A worm shaft runs in a 42 mm barrel bore, and this part closes the barrel's outer end and holds the bearing there. Taking the barrel's end face as datum, the back of the bearing's outer ring lies 5.5 mm inside it; that ring is 3.5 mm wide at the back. The end face is about 64 mm across and has three M6 tapped holes on a 53 mm circle, one at the top. Shims of 0.4 to 1.4 mm, nominally 0.75, go on the face to leave the shaft 0.05 mm of end play. A 20 mm shaft passes through and needs a 35 x 7 mm lip seal to keep grease in. The bearing pushes outward with up to 2 kN. The surroundings are dusty, and the yearly quantity is 1,000.

The bearing must be located by the same piece that seals the shaft, so the cover is a disc with a hollow spigot. Load is low, though it comes and goes as the shaft reverses: 2 kN on the 300 mm² of the spigot's end is about 7 N/mm². The push also bends the disc between its three bolts, and that counts for more. Across the disc's middle, one bolt's 667 N at 26.5 mm, less half the push, 1,000 N at 12.25 mm, leaves 5.4 N·m; on two sections of 15 x 6 mm that is about 30 N/mm². Even a 150 N/mm² grade of grey iron endures about 70 in reversed bending. Plain cast iron, sand cast and turned all over, is enough.

The spigot is 41.97 mm across for the 42 mm bore and 6.2 mm long. That is the 5.5 mm depth plus 0.75 of shims, less 0.05 of play. Its wall is 3.5 mm, matching the back of the bearing ring.

The 35 mm seal seat runs through the spigot to a 2 mm lip at the outside, which backs the seal and leaves a 21 mm hole for the shaft. Spigot and seat are turned in one chucking, so the seal runs true to the bearing. The disc is 65 mm across and 6 mm thick, with three 6.6 mm holes.

The model, in OpenSCAD:

```openscad
// End cover. z = 0 is the disc's inner face, which lies on the shims,
// nominally 0.75 mm outside the barrel's end face; z points outward, y up.

$fn = 192;

EDGE = 0.5;                                 // broken edges
CENTRING = 0.03;
FREE_BEARING = [20, 42, 15];                // ISO 355, 32004
SEAL_D = 35;
BARREL_BORE = FREE_BEARING[1];
CUP_X = 45;                                 // back of the bearing's outer ring, from the barrel's middle
SPIGOT_D = BARREL_BORE - CENTRING;
BARREL_L = 101;
END_CIRCLE = 53;
END_BOLTS = 3;
COVER_D = 65;
COVER_T = 6;
COVER_LIP = 2;
BOLT_HOLE = 6.6;
SHIMS = [0.5, 0.15, 0.1];
END_PLAY = 0.05;
COVER_SPIGOT = BARREL_L / 2 + SHIMS[0] + SHIMS[1] + SHIMS[2] - END_PLAY - CUP_X;
eps = 0.01;

module end_bolts() {
    for (i = [0 : END_BOLTS - 1])
        rotate([0, 0, 90 + i * 360 / END_BOLTS])
            translate([END_CIRCLE / 2, 0, 0])
                children();
}

bore = FREE_BEARING[0] / 2 + EDGE;

module cover() {
    difference() {
        rotate_extrude()
            polygon([
                [bore, COVER_T],
                [bore, COVER_T - COVER_LIP],
                [SEAL_D / 2, COVER_T - COVER_LIP],
                [SEAL_D / 2, 1 - COVER_SPIGOT],
                [SEAL_D / 2 + EDGE, -COVER_SPIGOT],
                [SPIGOT_D / 2 - EDGE, -COVER_SPIGOT],
                [SPIGOT_D / 2, EDGE - COVER_SPIGOT],
                [SPIGOT_D / 2, 0],
                [COVER_D / 2, 0],
                [COVER_D / 2, COVER_T - EDGE],
                [COVER_D / 2 - EDGE, COVER_T]
            ]);
        end_bolts()
            translate([0, 0, -eps])
                cylinder(d = BOLT_HOLE, h = COVER_T + 2 * eps);
    }
}

cover();
```
